- Ties the front faces of six roller supports into a ring on an omnidirectional wheel. It is seen from outside.
- Datum: the wheel's axle, and the supports' front plane, 9.5 mm before the rollers' middle plane.
- Supports: every 60°, each with an M3 thread at radius 67. The screws are countersunk, with 6.72 mm heads, and must end flush.
- Hub: 110 mm diameter, passes through the middle.
- Large free rollers between the supports: axis 82.5 mm from the axle, 50 mm diameter at the middle, 55 mm long, turning.
- Small free rollers over the supports: axis 91 mm from the axle, 33 mm diameter.
- The wheel load goes into the hub elsewhere; this part keeps the supports from leaning.
- Wet floors, knocks from door frames.
- Quantity: 2,000 a year.

This is a flat tie with no seat to hold, so it is laser cut from 3 mm 5052 sheet, countersunk and painted. No tool has to be paid for.

The screw heads set the thickness. A countersink 6.72 mm wide goes 1.8 mm deep and leaves 1.2 mm of straight hole under it.

The large rollers set the outline. Between the supports the edge curves in to a radius of 58 mm, which leaves 1.3 mm to the turning tread. The bore is 110.6 mm, a loose fit over the hub, so the waist is only 2.7 mm wide. That will do for a tie that carries no wheel load.

Over each support the plate widens into a dovetail up to 73 mm from the axle, which surrounds the screw with metal. Its flanks run along the ends of the large rollers, 0.7 mm away, and this is the plate's smallest gap to a turning tread.

The model, in build123d:

```python
"""Carrier plate."""

import math
from build123d import *

CUT_PLAY = 0.3
SHELL_R = 55
M3_CLEAR = 3.2
M3_HEAD = 6.72
PAIRS = 6
PAIR_ANGLE = 180 / PAIRS
PLATE_T = 3
PLATE_SCREW_R, PLATE_TOP, PLATE_TOP_HALF, NECK_Y, NECK_HALF = 67, 73, 9.6, 65.7, 5.4
PLATE_WAIST_R = 58


def polar(r, angle):
    return r * math.cos(math.radians(angle)), r * math.sin(math.radians(angle))


def swung(x, y, angle):
    """The point (x, y), turned about the origin."""
    turned = Vector(x, y).rotate(Axis.Z, angle)
    return turned.X, turned.Y


def plate_outline(waist):
    """A hexagon with hollow sides that follow the large barrels, and a dovetail under each small one."""
    with BuildSketch() as outline:
        with BuildLine():
            for k in range(PAIRS):
                a = 2 * PAIR_ANGLE * k
                Polyline(swung(NECK_Y, -NECK_HALF, a), swung(PLATE_TOP, -PLATE_TOP_HALF, a), swung(PLATE_TOP, PLATE_TOP_HALF, a), swung(NECK_Y, NECK_HALF, a))
                ThreePointArc(swung(NECK_Y, NECK_HALF, a), polar(waist, a + PAIR_ANGLE), swung(NECK_Y, -NECK_HALF, a + 2 * PAIR_ANGLE))
        make_face()
        fillet(outline.vertices(), 0.6)
    return outline.sketch


with BuildPart() as plate:
    extrude(plate_outline(PLATE_WAIST_R), amount=PLATE_T, dir=(0, 0, 1))
    Hole(SHELL_R + CUT_PLAY)
    with Locations((0, 0, PLATE_T)), PolarLocations(PLATE_SCREW_R, PAIRS):
        CounterSinkHole(M3_CLEAR / 2, M3_HEAD / 2, counter_sink_angle=90)

result = plate.part
```
